Between the two body plates of an indoor drone, whose facing surfaces are 22 mm apart, this piece holds up one side of an upright radio carrier. A vertical M3 screw clamps it between the plates, and the carrier's rear face stands 20 mm outboard of that screw. The plates end sooner: their edge slants across the piece, on average 8.4 mm outboard of the screw. The carrier is 2 mm thick and is fixed with two 2.9 x 9.5 mm tapping screws, 11 mm apart one above the other and level with the middle of the gap. Two pieces share three electronic units of 72 g in all, and two are needed a year.

The load is tiny, so the block only has to fill the gap, reach the carrier and hold screws in two directions. Printed from PA12 powder, it comes out with all its holes and needs no set-ups, and nylon takes tapping screws without a cut thread.

It is 22 mm high to fit between the plates and 10 mm wide, which leaves 3.3 mm of nylon on each side of the 3.4 mm clamping hole. It runs from 5 mm behind that hole to the carrier, 20 mm ahead of it. The plates cover about 13.4 mm of that length, so about 124 mm² of nylon takes the M3 screw's clamping force.

The tapping screws reach 7.5 mm into the block. Their 2.3 mm pilot holes are 10 mm deep, so the tips don't bottom, and they end 8.3 mm short of the clamping hole.

The model, in build123d:

```python
"""Carrier block."""

from build123d import *

CLEAR = {2: 2.2, 2.5: 2.7, 3: 3.4}
CLAMP_H = 22
BODY_R = 153
CARRIER_Y = BODY_R
BLOCK_Y = 133
BLOCK_W = 10
BLOCK_SCREWS = 11
DOWN = (Align.CENTER, Align.CENTER, Align.MAX)
CUT = Mode.SUBTRACT


def at(x, y, z, way=(0, 0, 1)):
    """A place whose z points along way."""
    return Plane((x, y, z), z_dir=way).location


def bore(places, diameter, depth):
    with Locations(*places):
        Cylinder(diameter / 2, depth, align=DOWN, mode=CUT)


reach = CARRIER_Y - BLOCK_Y
with BuildPart() as block:
    with BuildSketch():
        with Locations((0, (BLOCK_W / 2 - reach) / 2)):
            RectangleRounded(BLOCK_W, reach + BLOCK_W / 2, 1.5)
        Circle(CLEAR[3] / 2, mode=CUT)
    extrude(amount=CLAMP_H / 2, both=True)
    bore([at(0, -reach, side * BLOCK_SCREWS / 2, (0, -1, 0)) for side in (1, -1)], 2.3, 10)  # for 2.9 tapping screws

result = block.part
```
